Above an embroidery machine's thread cones stands a rack on two telescopic posts. Its height is set once and must then hold.

- Post: 16 mm outside, bored 10.1 mm. A 4.5 mm cross hole lies 7 mm below its top.
- Rod: 10 mm, slides in the post and carries half of a rack of about 1 kg.
- The part sits on the post's top and locks the rod with an M4 x 8 set screw that passes through the cross hole.
- The post's wall has only this clearance hole, no thread.
- Someone may pull on the rack by hand.
- It is in plain view and thread may brush it, so no sharp edges.
- 300 a year.

The post's wall is about 3 mm and already has a clearance hole, so the thread has to come from outside it. A turned collar gives it: 27 mm across over a 16.1 mm bore leaves a 5.45 mm wall, in which the screw has about seven turns of M4. The thread alone would need less, but the 8 mm screw starts at the rod and ends 13 mm from the axis. It would stand 1.5 mm out of a 23 mm collar and catch the thread; here it ends 0.5 mm below the surface.

The bore is 14 mm deep and ends at a 2 mm lip that rests on the post's top. This sets the height, so the screw, 7 mm below the lip, meets the cross hole. The screw passes through the post and presses directly on the rod. It also keeps the collar from lifting off.

The lip's 10.2 mm hole lets the rod slide and covers the post's cut end. The rims are chamfered so that thread does not catch. The mouth of the screw's hole would be sharp too, so it has a countersink 5 mm across.

Free-cutting steel turns quickly and takes a clean thread. Chrome plating suits a visible part.

The model, in CadQuery:

```python
"""Rack collar. Its screw passes through the post and clamps the rod."""

import cadquery as cq

result = (
    cq.Workplane("XY", origin=(0, 0, -14))
    .circle(27 / 2)  # wide enough to sink an M4 x 8 screw
    .extrude(16)
    .faces("<Z")
    .chamfer(0.5)
    .faces(">Z")
    .chamfer(1)
    .faces("<Z")
    .workplane()
    .cboreHole(10.2, 16.1, 14)
    # from 0.5 outside the collar, so that the countersink is 5 across at its surface
    .copyWorkplane(cq.Workplane("YZ", origin=(14, 0, 0)))
    .pushPoints([(0, -7)])
    .cskHole(4, 6, 90, depth=14)
)
```
